A spring balancer on a robot has a piston that needs a fixed rod through its middle to keep it central.

Datum is the inner face of the housing's rear wall. The wall has a 30 mm bore, 33 mm long, on the axis. Your part goes in from behind, where the bore's mouth has a 0.5 mm lead-in. The piston's bush has a 30 mm bore and is 30 mm long. It stands 6 mm in front of the wall at rest and travels 274 mm forward, back and forth with every working move. Just ahead of it the piston has a 31 mm bore; beyond that the hollow piston rod leaves 36 mm free.

Your part carries no spring force, only weight: at rest the piston and its share of springs and rod, about 400 N across the axis. The housing hangs on trunnions 201 mm ahead of the wall and is heavy in front; the piston rod holds that end up, so at full travel about 620 N bears on your part. The space is greased and closed. We build 300 balancers a year, one such rod in each.

At full travel the bush's middle is 295 mm from the wall. There 620 N bends a 30 mm rod with 183 N m, or 69 MPa, and sags it about 0.6 mm. C45 is ample for that; wear matters more. The rod is therefore turned, ground and hard-chromed, to give the lined bush a hard, smooth track.

It is 400 mm long. The rear 33 mm is ground 0.06 mm over the bore and pressed into the wall, so no thread or nut is needed. The rest is 0.04 mm under 30 mm and runs freely in the bush. At full travel 57 mm of rod still stands ahead of the bush, so the bush never leaves it. Both ends have a 0.5 mm lead-in; the front one leads the rod through the wall, and later into the bush. The pressed length begins with a bare step of 0.05 mm, which the lead-in at the bore's rear mouth takes up.

The part in CadQuery (millimetres):

```python
"""Guide rod. z runs forward along the axis; the inner face of the housing's rear wall lies at z = -201."""

import cadquery as cq

LEAD_IN = 0.5
PLAY = 0.04
TIGHT = 0.06
SHELL_FLOOR = -201
GUIDE, GUIDE_REAR, GUIDE_LENGTH = 30, -234, 400


def make_guide_rod():
    return (
        cq.Workplane("XY", origin=(0, 0, GUIDE_REAR))
        .circle((GUIDE + TIGHT) / 2)
        .extrude(SHELL_FLOOR - GUIDE_REAR)
        .faces(">Z")
        .workplane()
        .circle((GUIDE - PLAY) / 2)
        .extrude(GUIDE_REAR + GUIDE_LENGTH - SHELL_FLOOR)
        .faces("<Z or >Z")
        .edges()
        .chamfer(LEAD_IN)
    )


result = make_guide_rod()
```
